Please design the skin that closes the front, belly and rear of a 250 kg outdoor robot's hull, 60 a year. It must be watertight and survive grounding on kerbs.

It sits between two 12 mm aluminium side plates whose inner faces are 230 mm apart. Their outline, with y rearward and z up from the ground: down the front at y = -348 from z = 312 to 184, back to y = -290 at z = 92, level to y = 275, then up to 312. The three lower corners are rounded to 13 mm. Stay within that outline. The top is open and takes a frame at z = 312.

A camera sits behind the front wall, with x measured from the middle toward the robot's left. Its gasket lies against the wall's inner face and seals round the lens, the lamps and its screws. Its lens (24 mm) is at x 12, z 245; its lamps (14 mm) are at 46, 251 and 46, 222. Its M5 screws are at 11, 269; 53, 270; 68, 255; 68, 216 and 12, 216. A cable clamp takes M5 at x -37, 3 and 43, z 286, with sealing washers under the heads.

One sheet can make all four faces, which leaves only the two long seams along the sides, and the frame, to weld. I cut it by laser from 5 mm 5052-H32 and bend it three times. The outline's 13 mm corners leave an inside radius of 8 mm, or 1.6 times the thickness. 5052 takes that bend; 6061-T6 would be likely to crack.

The outside follows the side plates' outline exactly. A kerb that runs across the hull therefore bears on their 12 mm edges as well as on the sheet. The blank is 230 mm wide, so it drops between the plates and leaves an inside corner for the weld.

All openings are in the flat front wall, clear of the bends, and are cut with the blank: 24.5 mm for the lens, 14.5 mm for the lamps and 5.5 mm for the eight screws. The half millimetre of play at lens and lamps lets the camera find its place by its screws.

The part in build123d (millimetres):

```python
"""Hull pan."""

from build123d import *

CLEAR = {3: 3.4, 4: 4.5, 5: 5.5, 6: 6.6, 8: 9, 10: 11, 12: 13.5}
HULL_HALF, SIDE_T, PAN_T, PAN_BEND = 127, 12, 5, 8
HULL_IN = HULL_HALF - SIDE_T
NOSE, TAIL, BELLY, CHIN, CHIN_BACK, SILL = -348, 275, 92, 184, -290, 312
DRIVE_LENS, DRIVE_LAMPS = (12, 245), ((46, 251), (46, 222))
DRIVE_CAMERA_SCREWS = ((11, 269), (53, 270), (68, 255), (68, 216), (12, 216))
CABLE_BAR_X, CABLE_BAR_Z = (-37, 3, 43), 286
Y = Vector(0, 1, 0)
Z = Vector(0, 0, 1)


def outline(corners, plane=Plane.XY):
    """A polygon; a corner's third number is its radius, or its chamfer if negative."""
    area = sum(a[0] * b[1] - b[0] * a[1] for a, b in zip(corners, corners[1:] + corners[:1]))
    with BuildSketch(plane) as sketch:
        Polygon(*[c[:2] for c in (corners if area > 0 else corners[::-1])], align=None)
        for x, y, edge in (c for c in corners if len(c) > 2 and c[2]):
            corner = sketch.vertices().sort_by_distance((x, y, 0))[0]
            fillet(corner, edge) if edge > 0 else chamfer(corner, -edge)
    return sketch.sketch


def section(*corners):
    """Half the section of a round piece, as (r, z) corners."""
    return outline(list(corners), Plane.XZ)


def oblong(x0, x1, y0, y1, radius=0, plane=Plane.XY):
    return outline([(x0, y0, radius), (x1, y0, radius), (x1, y1, radius), (x0, y1, radius)], plane)


def spot(x, y, z, out=Z):
    """The place of a hole or screw; its own z points out of the work."""
    return Plane((x, y, z), z_dir=out).location


def sink(places, *profile):
    """Takes a round hollow of (r, z) corners out of the part, at each place."""
    floor = [(0, profile[-1][1])] if profile[-1][0] else []
    tool = Solid.revolve(section((0, profile[0][1]), *profile, *floor).face(), 360, Axis.Z)
    add([place * tool for place in places], mode=Mode.SUBTRACT)


def drill(places, d, depth, above=0):
    sink(places, (d / 2, above), (d / 2, -depth))


def hull_profile(top):
    bend = PAN_BEND + PAN_T
    return [(NOSE, top), (NOSE, CHIN, bend), (CHIN_BACK, BELLY, bend), (TAIL, BELLY, bend), (TAIL, top)]


def nose_spots(points, y=NOSE):
    return [spot(x, y, z, -Y) for x, z in points]


with BuildPart() as p:
    with BuildSketch(Plane.YZ):
        outer = add(outline(hull_profile(SILL + 2 * PAN_T)))
        offset(outer, -PAN_T, mode=Mode.SUBTRACT)
        add(oblong(NOSE, TAIL, SILL, SILL + 2 * PAN_T), mode=Mode.SUBTRACT)
    extrude(amount=HULL_IN, both=True)
    drill(nose_spots([DRIVE_LENS]), 24.5, PAN_T)
    drill(nose_spots(DRIVE_LAMPS), 14.5, PAN_T)
    drill(nose_spots(DRIVE_CAMERA_SCREWS + tuple((x, CABLE_BAR_Z) for x in CABLE_BAR_X)), CLEAR[5], PAN_T)

result = p.part
```
